- Soft cushion through which an eyeglass frame rests on one side of the nose, all day.
- Datum: the axis of the 1 mm screw on which the pad rocks. Distances run toward the nose.
- Inside it: a clear polycarbonate core, with an oval plate 6.5 mm high, 4 wide and 1 thick, from 1.9 to 2.9 mm and centred on the axis. A neck 1.8 × 1.3 mm leaves it toward the axis.
- Behind it: a steel box whose front face is at 1.0 mm and reaches 1.6 mm above and below the axis. The pad rocks 12.5° each way and may not touch it.
- Load: 0.22 N, at no more than 10 kPa.
- Skin, sweat and skin cream; clear.
- The same pad serves left and right. 40,000 a year.

Clear silicone is soft, tolerates sweat and cures at 110 °C, which the polycarbonate core withstands. It is pressed round the core, so the plate locks it in place without glue.

The pad is 15.5 mm high and 7.4 mm wide, and reaches 5.8 mm above the screw and 9.7 mm below. It is symmetrical from side to side, so one shape serves both sides of the nose. Inside its rounded edge, a flat of about 50 mm² carries 0.22 N at 4 to 5 kPa.

Its back stands 1.5 mm from the axis. When the pad rocks by 12.5°, the box's corner comes to cos 12.5° + 1.6 × sin 12.5° = 1.32 mm. The core's 1.2 mm hole has 0.1 mm of play on the 1 mm screw, so the nose presses the back to 1.4 mm, and it clears the corner by 0.08 mm. A back at 1.4 mm would clear only while the pad sits centred on its screw: the nose would press it to 1.3 mm, and it would touch the corner by 0.02 mm. The 2.0 mm thickness covers the plate by 0.4 mm behind and 0.6 mm in front. The edge toward the nose is rounded by 1.3 mm so that it does not mark the skin, and the rear edge by 0.6 mm.

CAD program (CadQuery, mm):

```python
"""Nose pad."""

from math import atan2, cos, sin
import cadquery as cq

POST_D, POST_HOLE, POST_NECK, POST_T = 2.1, 1.2, 1.8, 1.3
CORE_L, CORE_W, CORE_T = 6.5, 4, 1
PAD_L, PAD_W, PAD_T, PAD_ABOVE, PAD_SIDE_R = 15.5, 7.4, 2, 5.8, (9, 25)
# the back clears the box's corner even when the nose takes up the screw's play
PAD_STAND, PAD_COVER, PAD_EDGES = 1.5, 0.4, (0.6, 1.3)


def side_arc(a, b, r):
    """Middle and end of the side arc that runs from the waist to the pole arc."""
    pole_r = ((a - r) ** 2 + b**2 - r**2) / (2 * (b - r))
    turn = atan2(abs(pole_r - b), abs(a - r))
    return [(a - r + r * cos(t), r * sin(t)) for t in (turn / 2, turn)]


def oval(plane, width, above, below, side_radii):
    """Six tangent arcs, anticlockwise from the waist's right end."""
    a = width / 2
    (ux, uy), (vx, vy) = side_arc(a, above, side_radii[0])
    (sx, sy), (tx, ty) = side_arc(a, below, side_radii[1])
    return (
        plane.moveTo(a, 0)
        .threePointArc((ux, uy), (vx, vy))
        .threePointArc((0, above), (-vx, vy))
        .threePointArc((-ux, uy), (-a, 0))
        .threePointArc((-sx, -sy), (-tx, -ty))
        .threePointArc((0, -below), (tx, -ty))
        .threePointArc((sx, -sy), (a, 0))
        .close()
    )


def pad_core_moulding():
    neck_l = PAD_STAND + PAD_COVER
    plate = (
        cq.Workplane("XZ")
        .workplane(offset=neck_l)
        .ellipse(CORE_W / 2, CORE_L / 2)
        .extrude(CORE_T)
    )
    neck = (
        cq.Workplane("YZ")
        .center(-neck_l / 2, 0)
        .rect(neck_l, POST_NECK)
        .extrude(POST_T / 2, both=True)
    )
    post = cq.Workplane("YZ").circle(POST_D / 2).extrude(POST_T / 2, both=True)
    return plate.union(neck).union(post)


def make_pad_core():
    hole = cq.Workplane("YZ").circle(POST_HOLE / 2).extrude(POST_T, both=True)
    return pad_core_moulding().cut(hole)


core = make_pad_core()
pad = (
    oval(
        cq.Workplane("XZ").workplane(offset=PAD_STAND),
        PAD_W,
        PAD_ABOVE,
        PAD_L - PAD_ABOVE,
        PAD_SIDE_R,
    )
    .extrude(PAD_T)
    .faces(">Y")
    .edges()
    .fillet(PAD_EDGES[0])
    .faces("<Y")
    .edges()
    .fillet(PAD_EDGES[1])
    .cut(core)
)

result = pad
```
